The loader's vertical arm needs a fixed stop at both ends of its stroke. The stop sits on the flat front of the cast aluminium carriage and carries a urethane buffer at each end: 36 mm across, 40 mm long, with an M8 stud 12 mm long.

Heights are from the beam's middle. The arm's top plate comes down to +100, and its bottom flange comes up to -135. Those are the points where the buffers must first touch. The buffers' axis lies 22 mm in front of the carriage's face.

Guide blocks leave 42 mm of width, and the arm's tube passes 52 mm in front of the face. If the drive stalls against a buffer, it presses with 5,100 N plus the arm's weight of 1,670 N. Expect coolant mist. 120 a year.

The touching points are 235 mm apart. Less two buffers, that leaves a bar 155 mm long, from -95 to +60. A 36 x 40 mm section matches the buffers' width, with 3 mm free on each side and 12 mm to the arm's tube.

The 6,770 N acts along the carriage's face, so I don't leave it to screw friction. Two 8 mm dowels take it in shear: 6,770 / (2 x 50) = 68 N/mm². The load also tips the bar with 6,770 x 0.022 = 149 N m. Two M8 screws 85 mm apart hold that, the more loaded one with about 1.1 kN. Their heads are sunk 9 mm, clear of the arm.

Bright C45 comes 40 mm square, so two opposite sides are milled by 2 mm each to reach 36. The rest is sawing, drilling, reaming and tapping, then blackening and oiling against the coolant mist. The dowel holes are 8.02, so the bar slides onto dowels already pressed into the casting. Each end has an M8 thread 15 mm deep for its buffer.

The part in build123d (millimetres):

```python
"""Lift stop. z counts up from the beam's middle; the carriage's face lies at y = -160, and the arm is in front of it, toward -y."""

import math
from build123d import *

PEDESTAL_Y = -160
LIFT_STOP, LIFT_STOP_Z, LIFT_STOP_SCREW_Z, LIFT_STOP_DOWEL_Z = (36, 40), (-95, 60), (-60, 25), (-35, 0)
PITCH = {3: 0.5, 4: 0.7, 5: 0.8, 6: 1, 8: 1.25, 10: 1.5, 12: 1.75, 16: 2, 20: 2.5}
CLEAR = {3: 3.4, 4: 4.5, 5: 5.5, 6: 6.6, 8: 9, 10: 11, 12: 13.5, 16: 17.5, 20: 22}
COUNTERBORE = {4: 8, 5: 10, 6: 11, 8: 14, 10: 18}
FRONT = (0, -1, 0)
UP = (0, 0, 1)
DOWN = (0, 0, -1)
CUT = Mode.SUBTRACT
ON_TOP, HANGING = (Align.CENTER, Align.CENTER, Align.MIN), (Align.CENTER, Align.CENTER, Align.MAX)


def facing(way, points):
    """Seats for screws or holes, each with its z out of the face."""
    return [Plane(point, z_dir=way).location for point in points]


def on(z, points, way=UP):
    return facing(way, [(x, y, z) for x, y in points])


def both(half):
    return (-half, half)


def span(ends):
    return ends[1] - ends[0]


def block(x, y, z, mode=Mode.ADD):
    with Locations((min(x), min(y), min(z))):
        Box(abs(span(x)), abs(span(y)), abs(span(z)), align=Align.MIN, mode=mode)


def drill(seats, d, depth, skip=0, point=False):
    """Holes that begin skip under the seats; a blind one may end in the drill's point."""
    with Locations([seat * Pos(0, 0, -skip) for seat in seats]):
        Cylinder(d / 2, depth, align=HANGING, mode=CUT)
    if point:
        with Locations([seat * Pos(0, 0, -skip - depth) * Rot(180, 0, 0) for seat in seats]):
            Cone(d / 2, 0, d / 2 / math.tan(math.radians(59)), align=ON_TOP, mode=CUT)


def tap_drill(m, pitch=None):
    return math.floor((m - (pitch or PITCH[m])) * 10 + 0.51) / 10


def tap_blind(seats, m, depth, skip=0, pitch=None):
    """A thread of that depth, with two pitches of drilled hole under it."""
    drill(seats, m, depth, skip)
    drill(seats, tap_drill(m, pitch), depth + 2 * (pitch or PITCH[m]), skip, point=True)


def counterbore(seats, m, grip, sunk):
    drill(seats, CLEAR[m], grip)
    drill(seats, COUNTERBORE[m], sunk, -sunk)


LIFT_STOP_SCREWS = facing(FRONT, [(0, PEDESTAL_Y - LIFT_STOP[1] + 9, z) for z in LIFT_STOP_SCREW_Z])
LIFT_STOP_DOWELS = facing(FRONT, [(0, PEDESTAL_Y, z) for z in LIFT_STOP_DOWEL_Z])
LIFT_BUFFER_Y = PEDESTAL_Y - LIFT_STOP[1] / 2 - 2
LIFT_BUFFERS = on(LIFT_STOP_Z[0], [(0, LIFT_BUFFER_Y)], DOWN) + on(LIFT_STOP_Z[1], [(0, LIFT_BUFFER_Y)])

with BuildPart() as stop:
    block(both(LIFT_STOP[0] / 2), (PEDESTAL_Y - LIFT_STOP[1], PEDESTAL_Y), LIFT_STOP_Z)
    counterbore(LIFT_STOP_SCREWS, 8, LIFT_STOP[1] - 9, 9)
    drill(LIFT_STOP_DOWELS, 8.02, LIFT_STOP[1], -LIFT_STOP[1])
    tap_blind(LIFT_BUFFERS, 8, 15)

result = stop.part
```
